In a film bander, a welded arm hangs from overhead guides and presses a long weld bar against its opposite number. This part is the arm's upright next to the bar. Measured from its lower end, the bar is held on its inner face at 90 and 1,355 mm, and guide plates join its rear face at 1,685 and 2,205 mm. A sloping member props its outer face at 337 mm, meeting it over 71 mm of height. Above it, six braces from the arm's second upright meet the same face in pairs, centred at 854, 1,398 and 1,942 mm. The weld pushes outward on the lower bar fixing with 0.9 kN, 60 mm above the upright's lower end. Leads and hoses, a bundle of up to 35 mm, enter from the rear at about 1,850 mm and leave toward the bar at about 600, 1,230 and 1,555 mm. The bar's fixings are 70 mm wide and need a flat seat. Yearly need: 50.

A closed tube serves as beam and cable duct. I take 50 x 100 x 3 mm in S235, with the 100 mm face toward the bar, so that a 70 mm fixing has room for a weld on either side. It is sawn to 2,215 mm, drilled, slotted and deburred, then painted after welding.

The worst free length is below the sloping member. From its lower edge to the push is 242 mm, so 0.9 kN gives 218 N m. With a section modulus of 15,000 mm³, that is 15 MPa. No opening weakens this length.

Leads enter through a 40 mm hole at 1,855 mm and leave through 50 mm holes in the inner wall at 597, 1,227 and 1,556 mm. There is a further 50 mm hole at 918 mm, three 12 mm wide slots in the same wall, and two more 40 mm cross holes.

Bare cut edges in a 3 mm wall would chafe the leads as the arm moves. So I have the lead holes deburred inside and out before painting, and the leads and hoses wrapped in a sleeve up to 2 mm thick wherever they pass a hole. That brings the bundle to 39 mm at most, which still passes the 40 mm hole.

CAD program (CadQuery, mm):

```python
"""Inner upright."""

import cadquery as cq

ARM_TUBE = (50, 100, 3)
ARM_R = 5
ARM_Z = (680, 2895)
ARM_HOLE = 40  # passes the leads in their sleeve, 39 at most; lead holes are deburred inside and out
INNER_HOLES = (2195, 2486, 2535)
SIDE_HOLE, SIDE_HOLES, SIDE_SLOT, SIDE_SLOTS = 50, (1277, 1598, 1907, 2236), 12, ((1350, 1525), (1672, 1842), (2134, 2164))


def hollow_section(w, h, wall, r, length):
    outer = cq.Workplane("XY").rect(w, h).extrude(length).edges("|Z").fillet(r)
    bore = cq.Workplane("XY").rect(w - 2 * wall, h - 2 * wall).extrude(length).edges("|Z").fillet(r - wall)
    return outer.cut(bore)


low, inner = ARM_Z[0], -ARM_TUBE[0] / 2
upright = hollow_section(*ARM_TUBE, ARM_R, ARM_Z[1] - low)
upright = upright.cut(
    cq.Workplane("XZ")
    .pushPoints([(0, z - low) for z in INNER_HOLES])
    .circle(ARM_HOLE / 2)
    .extrude(ARM_TUBE[1], both=True)
)

side = cq.Workplane("YZ", origin=(inner, 0, 0))
upright = upright.cut(
    side.pushPoints([(0, z - low) for z in SIDE_HOLES]).circle(SIDE_HOLE / 2).extrude(ARM_TUBE[2])
)
for start, end in SIDE_SLOTS:
    upright = upright.cut(
        cq.Workplane("YZ", origin=(inner, 0, (start + end) / 2 - low))
        .slot2D(end - start + SIDE_SLOT, SIDE_SLOT, 90)
        .extrude(ARM_TUBE[2])
    )

result = upright
```
